The front wheels of a toy car sit on 3 mm steel pins that turn in bosses on the body. Between the end of the boss and the wheel's hub there is a gap of 8.5 mm, with the bare pin showing. We want something there that keeps the wheel at its distance and covers the pin.

The boss's end face is about 6.7 mm across, the hub's about 7 mm. The pin is pressed into the wheel and turns with it, up to roughly 400 rpm. The piece is slipped over the pin before the wheel goes on and needs no fixing. The wheel must still spin freely by hand. When the car skids sideways, the force along the pin cannot exceed the toy's weight, 11 N. It is seen from the front, so it should match the red trim. Two per toy, 120,000 a year.

A loose sleeve is enough: it has only to fill the gap and pass a small side force. It is 8.3 mm long, which leaves 0.2 mm of end play so that the wheel is never clamped.

The outside is 7 mm at one end and tapers by one degree to 6.7 mm, close to the faces on either side, so boss, sleeve and hub read as one thick axle. The taper lets it leave the mould. The bore runs from 3.3 down to 3.15 mm for the same reason and stays clear of the 3 mm pin everywhere.

With 11 N on the smaller end, the pressure is 11 / 27.6 = 0.4 MPa, so strength plays no part in the choice of material. ABS in the trim's red needs no paint. It will rub a little on the boss in a skid, but speed and force are low, and a sleeve free on both sides can turn with whichever face grips it.

The model, in OpenSCAD:

```openscad
// Front spacer.

$fn = 96;

DRAFT = 1;  // degrees on walls
FIT_DRAFT = 0.52;
FRONT_AXLE_X = [45.8, 61.5];
FRONT_PIN = 3;
FRONT_WHEEL_X = 74.5;

eps = 0.01;

// A round of diameter d at z = 0, narrowing by its draft from start to end.
module rod(d, start, end, draft = 0)
    translate([0, 0, start])
        cylinder(
            h = end - start,
            r1 = d / 2 - start * tan(draft),
            r2 = d / 2 - end * tan(draft)
        );

module spacer()
    difference() {
        rod(7, 0, FRONT_WHEEL_X - 4.5 - FRONT_AXLE_X[1] - 0.2, DRAFT);
        rod(FRONT_PIN + 0.3, -eps, 10, FIT_DRAFT);
    }

spacer();
```
